Design the plate that joins sole and ankle in the foot of a 69 kg walking robot. All positions are from the ankle's centre, seen from above. Under the plate lies a bonded rubber sole, whose top is 12 mm above the floor. Over it, at 20 mm, sit two ankle blocks: the front one has M5 threads 26 mm ahead, 7 to each side; the rear one has M5 threads 30 mm behind on the centre line, and 52 mm behind, 20 to each side. The sole has an 11.5 mm hole under each thread, which lets the screw in. The shoe covers leave an inside of 93 by 255 mm with rounded ends, from 155 ahead to 99 behind. In push-off the ankle drives the toe down with 110 N m. Two go into each robot, 300 a year, for indoor floors.

Sole and blocks leave exactly 8 mm, so the plate is 8 mm thick, 84 wide and 226 long, with its outline rounded to sit inside the shoe. It reaches 142 mm ahead of the ankle, so that the toe is backed almost to its tip.

At 110 N m the toe pushes with 110 / 0.14 = 786 N. A pocket of 52 × 74 mm in the forefoot leaves a 3 mm floor and full-height edges, and saves about 50 g at the end of the leg, where mass costs most. Where the pocket reaches its full width, bending comes to about 170 MPa. 7075 carries that with good reserve.

Five M5 screws come from below with countersunk heads, so nothing stands into the rubber. Pocket and outline are milled from above and the countersinks from below.

The part in CadQuery (millimetres):

```python
"""Foot plate. The origin lies on the floor under the ankle's centre, and the toe points to -y."""

import math
import cadquery as cq

CLEAR = 5.5            # clearance holes

SOLE, FOOT_PLATE = 12, 8
TOE_SCREWS, HEEL_SCREWS = [(-7, -26), (7, -26)], [(0, 30), (-20, 52), (20, 52)]

# corners (x, y, radius)
corners = [(40, -105, 40), (42, -20, 80), (36, 84, 28), (-36, 84, 28), (-42, -20, 80), (-40, -105, 40), (-20, -142, 18), (20, -142, 18)]
points = [cq.Vector(x, y, 0) for x, y, r in corners]

outline = cq.Workplane("XY", origin=(0, 0, SOLE))
for k, (p, (x, y, r)) in enumerate(zip(points, corners)):
    a, b = (points[k - 1] - p).normalized(), (points[(k + 1) % len(points)] - p).normalized()
    half = a.getAngle(b) / 2
    start = p + a * (r / math.tan(half))
    middle = p + (a + b).normalized() * (r / math.sin(half) - r)
    end = p + b * (r / math.tan(half))
    outline = outline.lineTo(start.x, start.y) if k else outline.moveTo(start.x, start.y)
    outline = outline.threePointArc((middle.x, middle.y), (end.x, end.y))
part = outline.close().extrude(FOOT_PLATE)

pocket = (
    cq.Workplane("XY", origin=(0, -81, SOLE + 3))
    .rect(52, 74)
    .extrude(FOOT_PLATE - 3)
    .edges("|Z")
    .fillet(12)
)
part = part.cut(pocket)

# Screw holes, countersunk from the sole; y runs backwards on a plane that faces down
underside = cq.Workplane(cq.Plane(origin=(0, 0, SOLE), xDir=(1, 0, 0), normal=(0, 0, -1)))
part = (
    part.copyWorkplane(underside)
    .pushPoints([(x, -y) for x, y in TOE_SCREWS + HEEL_SCREWS])
    .cskHole(CLEAR, 2.24 * 5, 90)
)

result = part
```
